The body of a small parcel drone is a shallow open box, 102 mm wide, and this piece closes one end of it; 20 are needed a year, for dry outdoor use. Measured from the body's centre (y outward) and its flat belly (z up), it joins the middle section at y = 80, where that section offers a solid block 11 mm wide and 9 mm deep at x = ±44.5. A lid lies on its rim at z = 36 and takes M3 screws at (±35, 126), where its pads reach down to z = 34.6. A gripper frame stands at z = 3 on one M3 screw at (0, 122) and lifts there with up to 40 N. The gripper's finger, hinged at y = 143, z = 10, swings down through the end; the widest point that passes through, a pin's end, is 8.45 mm from the middle. The belly rests on a carton, so nothing may stand below it.

At this volume a mould makes no sense, so the end is printed in PETG on its belly, with walls and floor of 1.6 mm. The nose is half an ellipse that ends at y = 152, just beyond the hinge.

Two dovetail keys, 20 mm high and 5 mm long, slide into the middle section's blocks from below. They locate the joint and hold it while the adhesive cures.

The finger needs a way out through floor and nose. The slot is 18.4 mm wide, which leaves 0.75 mm beside the longest pin end. It cuts the nose wall in two, so the floor round it is thickened to 2.8 mm, still 0.2 mm under the frame.

The frame's screw comes from below through a 3 mm pad and is countersunk, which keeps the belly flat on the carton. The lid's screws go into inserts in two 11.2 mm bosses that rise from the floor.

CAD program (build123d, mm):

```python
"""Pod end."""

import math
from build123d import *

LAYER = 0.2
M3_CLEAR = 3.4
M3_INSERT = 4
INSERT_HOLE = 6
BOSS = 8
SINK_D = 6.9  # takes an ISO 10642 M3 head
POD_W, POD_H, POD_STRAIGHT, NOSE = 102, 38, 92, 60
WALL, FLOOR, DECK_T = 1.6, 1.6, 2
RIM_Z = POD_H - DECK_T
POD_SEAM = 80  # the pod is bonded from three prints that fit the bed
DOVE_X = 44.5
DOVE_NECK = 4
DOVE_HEAD = 6.5
DOVE_L = 5
DOVE_H = 20
BLOCK_W = 11
LID_SEAT_Z = 34.6
END_SCREW = (35, 126)
SLOT_W = 18.4
SLOT_FROM = 139
EAR_X = -17.5
SEAT_Z = 3
FRAME_SCREWS = (66, 122)
LUG_OUT = 10.3
BASE = (Align.CENTER, Align.CENTER, Align.MIN)
TOP = (Align.CENTER, Align.CENTER, Align.MAX)


def block(x0, x1, y0, y1, z0, z1):
    """A box between its bounds, for add()."""
    return Solid.make_box(x1 - x0, y1 - y0, z1 - z0, Plane((x0, y0, z0)))


def at_height(points, z):
    return [(x, y, z) for x, y in points]


def pod_plan(z, y0, y1, inset=0.0):
    """The pod's outline at height z, between y0 and y1."""
    half, nose = POD_W / 2 - inset, NOSE - inset
    with BuildSketch(Plane.XY.offset(z)) as plan:
        with BuildLine():
            EllipticalCenterArc((0, POD_STRAIGHT), half, nose, start_angle=0, arc_size=180)
            Line((-half, POD_STRAIGHT), (-half, -POD_STRAIGHT))
            EllipticalCenterArc((0, -POD_STRAIGHT), half, nose, start_angle=180, arc_size=180)
            Line((half, -POD_STRAIGHT), (half, POD_STRAIGHT))
        make_face()
        with Locations((0, (y0 + y1) / 2)):
            Rectangle(2 * POD_W, y1 - y0, mode=Mode.INTERSECT)
    return plan.sketch


def dovetails(y, grow=0.0):
    """The two keys that reach from a pod end at y into the pod's centre."""
    way = -math.copysign(1, y)
    neck, head, end = DOVE_NECK / 2 + grow, DOVE_HEAD / 2 + grow, y + way * (DOVE_L + grow)
    with BuildSketch() as keys:
        for x in (-DOVE_X, DOVE_X):
            corners = [(x - neck, y), (x + neck, y), (x + head, end), (x - head, end)]
            Polygon(*corners[:: int(way)], align=None)
    return keys.sketch


def frame_seat(y):
    """The pad on the pod's floor that a holder frame is screwed to."""
    x0, x1 = (EAR_X, LUG_OUT) if y > 0 else (-LUG_OUT, -EAR_X)
    return block(x0, x1, y - 5, y + 5, 0, SEAT_Z)


tip = POD_STRAIGHT + NOSE
screws = [(side * END_SCREW[0], END_SCREW[1]) for side in (-1, 1)]
with BuildPart() as pod:
    extrude(pod_plan(0, POD_SEAM, tip + 1), RIM_Z)
    chamfer([e for e in pod.edges().group_by(Axis.Z)[0] if e.center().Y > POD_SEAM + 1], 0.5)
    extrude(pod_plan(FLOOR, POD_SEAM, tip + 1, WALL), RIM_Z, mode=Mode.SUBTRACT)
    # keys, bosses and the holder's seat
    with Locations(*[(side * DOVE_X, POD_SEAM + 1.5) for side in (-1, 1)]):
        Box(BLOCK_W, 3, DOVE_H + 10, align=BASE)
    extrude(dovetails(POD_SEAM), DOVE_H, dir=(0, 0, 1))
    with Locations(*screws):
        Cylinder(BOSS / 2 + 1.6, LID_SEAT_Z, align=BASE)
    with Locations(*at_height(screws, LID_SEAT_Z)):
        Cylinder(M3_INSERT / 2, INSERT_HOLE, align=TOP, mode=Mode.SUBTRACT)
    add(frame_seat(FRAME_SCREWS[1]))
    with Locations(Location((0, FRAME_SCREWS[1], 0), (180, 0, 0))):
        CounterSinkHole(M3_CLEAR / 2, SINK_D / 2, SEAT_Z, 90)
    # the finger's slot, in a thicker floor
    extrude(pod_plan(FLOOR, FRAME_SCREWS[1] + 5, tip, WALL / 2), SEAT_Z - FLOOR - LAYER)
    with BuildSketch():
        with Locations((0, SLOT_FROM)):
            RectangleRounded(SLOT_W, NOSE, 3, align=(Align.CENTER, Align.MIN))
    extrude(amount=RIM_Z, mode=Mode.SUBTRACT)

result = pod.part
```
